- Job: a fixed tube up the middle of a robot's slewing joint. Cables pass inside; gear grease stays outside.
- Datum: the flat seat on the underside of the base, heights upward.
- Base: 45 mm bore from 1.5 to 14 mm. An O-ring lies round the bore in a groove 50.4 mm across, open to the seat. Four M5 threads on a 60 mm circle, at 45° to the axes. Bolt heads begin at 51 mm radius.
- Gear parts with a 47 mm bore surround the tube from 14 to 102 mm. From 38 mm up they rotate, at up to 1,140 rpm.
- A lip seal for a 45 mm shaft sits from 103.5 to 110.5 mm and turns round the tube at up to 35 rpm.
- A plastic lining, 40 mm outside, is pressed in from the top; its collar rests on the tube's end.
- Cables bend sideways right below the lower end. Grease pressure 0.3 bar.
- 200 a year.

Three things share little room: a 40 mm lining, a 45 mm seal and a 47 mm rotating bore. That fixes a thin tube, 44.96 mm outside and 40 inside, with a 2.5 mm wall and 1 mm of air to the gears. Steel C45 keeps so thin a wall stiff and gives the lip a track that needs no hardening; at 35 rpm the lip rubs at only 0.08 m/s. Turning alone leaves a fine spiral that can carry grease past the lip, so the outside is plunge-ground from 102 mm to the top, to Ra 0.2 to 0.8 µm.

The tube and its flange are turned from hollow bar, so the middle needn't be drilled out. The flange is 70 mm across and 4 mm thick. It covers the O-ring's groove, takes four 5.5 mm screw holes on the 60 mm circle and stays 16 mm clear of the bolt heads.

The tube ends 116 mm above its seat, 5.5 mm past the seal, so the lip never runs on the edge. A 1 mm chamfer leads the lining in at the top. The lower mouth has a 3.5 mm chamfer, which keeps a steel corner away from the cables where they bend outward.

CAD program (build123d, mm):

```python
"""Cable sleeve, flange down. The seat on the base lies at z = 32, so a height above the seat is z - 32."""

import math
from collections import namedtuple
from build123d import *

CENTRE = (0, 0)
FLOOR = Location()
LEAD_IN = 0.5
PILOT_PLAY = 0.04
LARGE_PILOT = 100
LARGE_PILOT_PLAY = 0.08
CLEARANCE = {3: 3.4, 4: 4.5, 5: 5.5, 6: 6.6, 8: 9, 10: 11, 12: 13.5}
O_RAMP = (2.5, 30)


def circle_of(diameter, count, start=0, about=CENTRE):
    angles = [math.radians(start + 360 * k / count) for k in range(count)]
    return [(about[0] + diameter / 2 * math.cos(a), about[1] + diameter / 2 * math.sin(a)) for a in angles]


SLEEVE_D, SLEEVE_BORE, SLEEVE_FLANGE, SLEEVE_Z, SLEEVE_SCREWS = 45, 40, 70, (28, 32, 148), circle_of(60, 4, 45)


def point(axis, along, spot=CENTRE):
    u, v = spot
    return Vector({"X": (along, u, v), "Y": (u, along, v), "Z": (u, v, along)}[axis])


def level(axis, along):
    """The sketch plane across an axis."""
    return {"X": Plane.YZ.offset(along), "Y": Plane.XZ.offset(-along), "Z": Plane.XY.offset(along)}[axis]


def facing(axis, along, spot=CENTRE, sign=1, turn=0):
    """A place whose z points along the axis, or against it."""
    across = (0, 1, 0) if axis == "X" else (1, 0, 0)
    return Plane(point(axis, along, spot), across, point(axis, sign)).location * Rot(0, 0, turn)


def outline(corners):
    """A face from corners (u, v, radius)."""
    edges, ends = [], []
    for before, (u, v, *radius), after in zip(corners[-1:] + corners[:-1], corners, corners[1:] + corners[:1]):
        corner = Vector(u, v)
        back, on = (Vector(*before[:2]) - corner).normalized(), (Vector(*after[:2]) - corner).normalized()
        if radius and radius[0]:
            half = math.acos(back.dot(on)) / 2
            reach, bulge = radius[0] / math.tan(half), radius[0] / math.sin(half) - radius[0]
            ends.append((corner + back * reach, corner + on * reach))
            edges.append([Edge.make_three_point_arc(ends[-1][0], corner + (back + on).normalized() * bulge, ends[-1][1])])
        else:
            ends.append((corner, corner))
            edges.append([])
    lines = [Edge.make_line(a[1], b[0]) for a, b in zip(ends, ends[1:] + ends[:1])]
    face = Face(Wire([edge for arc, line in zip(edges, lines) for edge in (*arc, line)]))
    return face if face.normal_at().Z > 0 else -face


def corners_of(u0, u1, v0, v1, radius=0, grow=0):
    return [(u0 - grow, v0 - grow, radius), (u1 + grow, v0 - grow, radius), (u1 + grow, v1 + grow, radius), (u0 - grow, v1 + grow, radius)]


def extruded(axis, start, end, shape, edge=0):
    """A prism between two levels; edge rounds the rim at its end."""
    face = level(axis, start) * (outline(shape) if isinstance(shape, list) else shape.face())
    solid = Solid.extrude(face, point(axis, end - start))
    return solid.fillet(edge, solid.faces().sort_by(Axis((0, 0, 0), point(axis, end - start)))[-1].edges()) if edge else solid


def prism(axis, start, end, shape, mode=Mode.ADD, edge=0):
    add(extruded(axis, start, end, shape, edge), mode=mode)


def cylinder(axis, start, end, d, spot=CENTRE, d_end=None):
    plane = Plane(facing(axis, start, spot, math.copysign(1, end - start)))
    if d_end is None:
        return Solid.make_cylinder(d / 2, abs(end - start), plane)
    return Solid.make_cone(d / 2, d_end / 2, abs(end - start), plane)


def boss(axis, start, end, d, spots=(CENTRE,), d_end=None, mode=Mode.ADD, edge=0):
    """Round bosses between two levels, straight or tapered; edge rounds the rim at their end."""
    solids = [cylinder(axis, start, end, d, spot, d_end) for spot in spots]
    if edge:
        solids = [s.fillet(edge, s.edges().filter_by(GeomType.CIRCLE).sort_by(Axis((0, 0, 0), point(axis, end - start)))[-1:]) for s in solids]
    add(solids, mode=mode)


def spin(profile, mode=Mode.ADD):
    """Revolves a profile of (radius, z) about Z."""
    revolve(Plane.XZ * outline(list(profile)), Axis.Z, mode=mode)


def broken(profile, size=LEAD_IN):
    """A turned profile with a chamfer at each corner that has a third entry."""
    points = []
    for before, (r, z, *mark), after in zip(profile[-1:] + profile[:-1], profile, profile[1:] + profile[:1]):
        corner = Vector(r, z)
        ends = [corner + (Vector(*side[:2]) - corner).normalized() * size * mark[0] for side in (before, after)] if mark else [corner]
        points += [(round(end.X, 4), round(end.Y, 4)) for end in ends]
    return points


Cut = namedtuple("Cut", "name kind axis top floor d spots core pitch place", defaults=((CENTRE,), 0, None, None))


def lead_of(cut):
    """Length and half angle of a seat's lead-in."""
    return O_RAMP if cut.kind == "ramp" else (LEAD_IN, 45)


def tap_drill(cut):
    """Diameter and full depth of the hole under a thread."""
    return round(cut.d - cut.pitch + 0.01, 1), abs(cut.floor - cut.top) + 2 * cut.pitch


def machine(cuts):
    tools = []
    for cut in cuts:
        inward = math.copysign(1, cut.floor - cut.top)
        if cut.kind in ("skim", "pad"):
            tools.append(extruded(cut.axis, cut.top - inward, cut.floor, corners_of(*cut.d)))
            continue
        r, depth, above = cut.d / 2, abs(cut.floor - cut.top), -0.5 * (cut.kind != "groove")
        if cut.kind == "tap":
            drill, deep = tap_drill(cut)
            profile = [(0, above), (r, above), (r, depth), (drill / 2, depth), (drill / 2, deep), (0, deep + 0.3 * drill)]
        elif cut.kind in ("seat", "ramp"):
            length, angle = lead_of(cut)
            mouth = r + length * math.tan(math.radians(angle))
            profile = [(0, above), (mouth, above), (mouth, 0), (r, length), (r, depth), (0, depth)]
        else:
            profile = [(0, above), (r, above), (r, depth), (0, depth + 0.6 * r * (cut.kind in ("drill", "ream")))]
        tool = Solid.revolve(Plane.XZ * outline(profile), 360, Axis.Z)
        tools += [(cut.place or FLOOR) * facing(cut.axis, cut.top, spot, inward) * tool for spot in cut.spots]
    batches = []
    for tool in tools:  # tools that don't meet are taken away together
        box = tool.bounding_box()
        batch = next((b for b in batches if not any(box.overlaps(other) for _, other in b)), None)
        batches.append([(tool, box)]) if batch is None else batch.append((tool, box))
    for batch in batches:
        add([tool for tool, _ in batch], mode=Mode.SUBTRACT)


def involute(module, teeth, backlash, steps=(0, 0.5, 1)):
    """Radius and half the tooth's angle at steps from the foot of the flank to the tip; and the root radius."""
    pitch = module * teeth / 2
    base, root = pitch * math.cos(math.radians(20)), pitch - 1.25 * module
    roll = lambda r: math.tan(a := math.acos(base / r)) - a
    foot = max(base, root)
    radii = [foot + step * (pitch + module - foot) for step in steps]
    return [(r, (math.pi * module / 2 - backlash) / (2 * pitch) + roll(pitch) - roll(r)) for r in radii], root


def polar(radius, angle):
    return Vector(radius * math.cos(angle), radius * math.sin(angle))


def gear_face(module, teeth, backlash):
    flank, root = involute(module, teeth, backlash)
    edges, step = [], 2 * math.pi / teeth
    for middle in (k * step for k in range(teeth)):
        rise, fall = [polar(r, middle - a) for r, a in flank], [polar(r, middle + a) for r, a in flank[::-1]]
        feet = polar(root, middle - flank[0][1]), polar(root, middle + flank[0][1])
        stems = [Edge.make_line(feet[0], rise[0]), Edge.make_line(fall[-1], feet[1])] if flank[0][0] > root else []
        edges += [*stems[:1], Edge.make_three_point_arc(*rise), Edge.make_three_point_arc(rise[-1], polar(flank[-1][0], middle), fall[0]), Edge.make_three_point_arc(*fall), *stems[1:],
                  Edge.make_three_point_arc(feet[1], polar(root, middle + step / 2), polar(root, middle + step - flank[0][1]))]
    return Face(Wire(edges))


def fit(d):
    """Radius of a spigot that slides into a bore of that size."""
    return (d - (PILOT_PLAY if d < LARGE_PILOT else LARGE_PILOT_PLAY)) / 2


SLEEVE_PROFILE = [(SLEEVE_BORE / 2, SLEEVE_Z[0], 7), (SLEEVE_FLANGE / 2, SLEEVE_Z[0], 1), (SLEEVE_FLANGE / 2, SLEEVE_Z[1], 1), (fit(SLEEVE_D), SLEEVE_Z[1]), (fit(SLEEVE_D), SLEEVE_Z[2], 2), (SLEEVE_BORE / 2, SLEEVE_Z[2], 2)]
SLEEVE_CUTS = [Cut("screws", "drill", "Z", SLEEVE_Z[0], SLEEVE_Z[1] + 1, CLEARANCE[5], SLEEVE_SCREWS)]
profile = SLEEVE_PROFILE
cuts = SLEEVE_CUTS
teeth = None

with BuildPart() as piece:
    spin(broken(profile))
    if teeth:
        module, count, start, end, backlash = teeth
        with BuildPart(mode=Mode.SUBTRACT):
            boss("Z", start, end, module * (count + 4))
            prism("Z", start, end, gear_face(module, count, backlash), Mode.SUBTRACT)
    machine(cuts)

result = piece.part
```
